Design the front ring that finishes each objective of a pair of vintage binoculars. It covers the clamping ring behind it, so that nobody turns that by accident, and the instrument stands on it.

The mount is 31 mm across. From its front face, taken as zero, a 29.5 × 0.5 internal thread runs inward; the clamping ring begins 2.7 mm in. The lens opening, 24 mm across, lies 6.3 mm in and is normally within 0.3 mm of centre. It must see 3.5° to every side without being cut off.

Owners will unscrew it with their fingers, repairers with a key when it has stuck. Expect rain, grit and table tops. Quantity: 8,000 a year.

Light decides the bore. At the cap's front, 7.3 mm ahead of the lens opening, the view needs a radius of 12 + 0.3 + 7.3 × tan 3.5° = 12.75 mm. I bore it 26 mm, a radius of 13.

The cap is turned from brass C360 and blackened. A rim 1 mm thick matches the mount's 31 mm, with broken edges. Behind it a spigot goes 2.5 mm into the mount, 0.2 mm short of the clamping ring. Its first millimetre is a 28.8 mm neck where the thread runs out, and the other 1.5 mm is thread, three turns. The wall at the neck is 1.4 mm.

For fingers the rim has 160 fine teeth, 0.15 mm deep. For a key there is a slot on each side of the face, 1 mm wide and 0.6 mm deep, ending short of the teeth.

The model, in FreeCAD:

```python
"""Objective cap. z runs inward from the cap's own front face; the mount's front face, the brief's zero, is at z = 1."""

import math
import FreeCAD as App
import Part
from FreeCAD import Vector


def polar(r, angle):
    return Vector(r * math.cos(math.radians(angle)), r * math.sin(math.radians(angle)), 0)


NECK = 1
UNDERCUT = 0.7
EDGE = 0.25
KEY_W = 1
KEY_H = 0.6
MOUNT_D, CAP_H = 31, 1
CAP_TOP, CAP_BORE, CAP_KEY, CAP_TEETH, CAP_KNURL = 3.5, 26, 29.5, 160, 0.15  # slots in its face and a milled rim
MOUTH_THREAD = 29.5


def rod(d, z0, z1):
    return Part.makeCylinder(d / 2, z1 - z0, Vector(0, 0, z0))


def spigot(d, shoulder, tip, neck=NECK):
    """An outside thread with the neck in which it runs out."""
    return rod(d - UNDERCUT, shoulder, tip).fuse(rod(d, shoulder + neck, tip))


points = [polar(MOUNT_D / 2 - CAP_KNURL * (k % 2), 180 * k / CAP_TEETH) for k in range(2 * CAP_TEETH)]
rim = Part.Face(Part.makePolygon(points + [points[0]])).extrude(Vector(0, 0, CAP_H))

# two 45 degree cones, base to base, bevel both edges of the rim
r_face = MOUNT_D / 2 - EDGE
r_mid = r_face + CAP_H / 2
bevel = Part.makeCone(r_face, r_mid, CAP_H / 2).fuse(
    Part.makeCone(r_mid, r_face, CAP_H / 2, Vector(0, 0, CAP_H / 2))
)

x = KEY_W / 2
y = (CAP_KEY - KEY_W) / 2
key_wire = Part.Wire([
    Part.LineSegment(Vector(x, -y, 0), Vector(x, y, 0)).toShape(),
    Part.Arc(Vector(x, y, 0), Vector(0, CAP_KEY / 2, 0), Vector(-x, y, 0)).toShape(),
    Part.LineSegment(Vector(-x, y, 0), Vector(-x, -y, 0)).toShape(),
    Part.Arc(Vector(-x, -y, 0), Vector(0, -CAP_KEY / 2, 0), Vector(x, -y, 0)).toShape(),
])
key = Part.Face(key_wire).extrude(Vector(0, 0, KEY_H))

result = (
    rim.common(bevel)
    .fuse(spigot(MOUTH_THREAD, CAP_H, CAP_TOP))
    .cut(rod(CAP_BORE, 0, CAP_TOP))
    .cut(key)
    .removeSplitter()
)
Part.show(result)
```
